- One of two equal side plates of a spring-loaded crank. The pair is 24 mm over its outer faces, with 14 mm between for the spring's eye.
- Datum: the crank's axis, x toward the spring pin.
- Hub: Ø22.04 seat, pressed in.
- Spring pin: Ø10 at (32, 0), pressed in; 1,340 N for the pair.
- Drive pin: Ø10 at (−23, 0), pressed in. The handle's 75 N·m reaches the crank through it: a driver pushes on its end, about 4 mm outside the pair. Its other end, about 10 mm outside the pair, drives the switch's contacts; if they stick, the handle forces them apart through it.
- Stop: a fixed Ø16 pillar. At rest its centre is at (−25.6, 38.6), and it keeps the crank from turning further anticlockwise. The spring throws the crank against it.
- Swing 176°, 5,000 times.
- Indoor, greased. Make 4,000 a year.

A flat plate does all of this, so I laser-cut it from 5 mm S355 and ream the three seats, since their diameters set the fit of hub and pins. Two 5 mm cheeks leave the 14 mm that the spring's eye needs.

The handle puts 75 N·m / 23 mm = 3.3 kN on the drive pin. That force acts 4 mm outside the pair, so 6.5 mm beyond the middle of the nearer cheek, and the cheeks' middles are 19 mm apart. While the spring is charged, the nearer cheek thus takes at most 3.26 kN × 25.5 / 19 = 4.4 kN, and its hole sees 88 MPa. Stuck contacts load the pin harder. The spring then helps the handle with at most 1,340 N × 32 mm = 43 N·m, so the pin's other end pushes with up to 118 N·m / 23 mm = 5.13 kN, 12.5 mm beyond the middle of the farther cheek. That cheek takes (5.13 kN × 31.5 + 3.26 kN × 6.5) / 19 = 9.6 kN, and its hole sees 192 MPa, still well below the 355 MPa at which S355 yields. The pin holes are 9.98 mm, for a press fit on standard dowel pins.

The outline is a disc of 31 mm radius with two lobes. A nose of 13 mm radius leaves 8 mm of metal round the spring pin. Outside the drive pin there are only 3 mm, which will do because its force is tangential.

The second lobe is a spur at 108°, with a 7 mm tip radius centred 36 mm out. Its straight flank lies flat against the pillar 25 mm out, so the stop has a real lever arm.

The model, in build123d:

```python
"""Switch cheek. It rests on its stop with a spur."""

from math import acos, atan2, cos, degrees, dist, radians, sin
from build123d import *

PIN_GRIP = 0.02  # holes that hold a dowel pin are reamed so much under its size
CENTRE = (0, 0)
LEVER_T = 5
CRANK_R = 32
CHEEK_R = 31
CRANK_PIN_D = 10
DRIVE_PIN_R = 23
DRIVE_PIN_ANGLE = 180
CRANK_NOSE, CRANK_SPUR = (CRANK_R, 0, 13), (36, 108, 7)  # lobes of a cheek: reach, angle, tip radius
HUB_SEAT_D = 22


def polar(radius, angle, centre=(0, 0)):
    return centre[0] + radius * cos(radians(angle)), centre[1] + radius * sin(radians(angle))


def heading(start, end):
    return degrees(atan2(end[1] - start[1], end[0] - start[0]))


def lobe(hub_r, tip, tip_r):
    """A lever's outline: a hub at the origin and a round tip, joined by tangents."""
    way, flank = heading((0, 0), tip), degrees(acos((hub_r - tip_r) / dist((0, 0), tip)))
    hub = [polar(hub_r, way + a) for a in (flank, 180, -flank)]
    nose = [polar(tip_r, way + a, tip) for a in (-flank, 0, flank)]
    with BuildSketch() as flat:
        with BuildLine():
            ThreePointArc(*hub)
            Line(hub[2], nose[0])
            ThreePointArc(*nose)
            Line(nose[2], hub[0])
        make_face()
    return flat.sketch


def holes(*groups):
    """Round holes in a flat; each group is (diameter, places)."""
    with BuildSketch() as flat:
        for diameter, places in groups:
            with Locations(*places):
                Circle(diameter / 2)
    return flat.sketch


CRANK_PINS = [(CRANK_R, 0), polar(DRIVE_PIN_R, DRIVE_PIN_ANGLE)]


def crank_cheek(*lobes):
    with BuildPart() as cheek:
        with BuildSketch():
            for reach, angle, tip_r in lobes:
                add(lobe(CHEEK_R, polar(reach, angle), tip_r))
            add(holes((HUB_SEAT_D, [CENTRE]), (CRANK_PIN_D - PIN_GRIP, CRANK_PINS)), mode=Mode.SUBTRACT)
        extrude(amount=LEVER_T)
    return cheek.part


result = crank_cheek(CRANK_NOSE, CRANK_SPUR)
```
